- Adds lift in the nose of an underwater vehicle, inside two solid plastic cheeks; each cheek takes one above and one below the axis.
- Datum: the hull's axis and the cheek's flat back; a lid closes that back.
- Each cheek is part of a 100 mm radius dome and begins 30 mm from the centreline. It must keep a closed outer skin.
- A yoke, with 0.5 mm of clearance, fills the cheek's middle to 28.5 mm above and below the axis.
- Ledges on the lid reach in from 70 mm outboard.
- Depth 150 m, in fresh and salt water.
- It must not rattle or need fasteners.
- 160 a year.

Lift far forward is worth having, and the cheek has spare solid plastic above and below the yoke. I rout the float from a 40 mm slab of rigid closed-cell foam of 200 kg/m³, made for 30 bar, twice the working pressure.

Its section runs from 33.5 to 69 mm outboard and starts 31.5 mm from the axis. That leaves about 3 mm of plastic beside the yoke and 3.5 at the inner face, and stays clear of the lid's ledge. The outer side follows an 87 mm radius. At 40 mm depth its edge lies 96 mm from the dome's centre, so 4 mm of skin remains.

Each float is about 52 cm³ and lifts some 42 g. It is 0.05 mm oversize all round, so it presses in and stays without glue, and the lid shuts it in. The corners are rounded to suit the cutter that mills the pocket. One shape, turned over, fits all four places.

The model, in CadQuery:

```python
"""Cheek float. Its origin lies on the hull's axis, midway through the 40 mm thickness and not at the cheek's back; x points outboard, y away from the axis."""

import cadquery as cq

HULL_R = 100
CHEEK_FLOAT, CHEEK_FLOAT_R, CHEEK_FLOAT_XS, CHEEK_FLOAT_Z, CHEEK_FLOAT_SQUEEZE = 40, 87, (33.5, 69), 31.5, 0.05  # pushed in above and below each yoke


def cheek_float(grow=0):
    inner, outer = CHEEK_FLOAT_XS
    block = (
        cq.Workplane("XY")
        .box(outer - inner + 2 * grow, HULL_R, CHEEK_FLOAT, centered=(False, False, True))
        .translate((inner - grow, CHEEK_FLOAT_Z - grow, 0))
    )
    return (
        cq.Workplane("XY")
        .circle(CHEEK_FLOAT_R + grow)
        .extrude(CHEEK_FLOAT / 2, both=True)
        .intersect(block)
        .edges("|Z")
        .fillet(5.3 + grow)
    )


foam = cheek_float(CHEEK_FLOAT_SQUEEZE)

result = foam
```
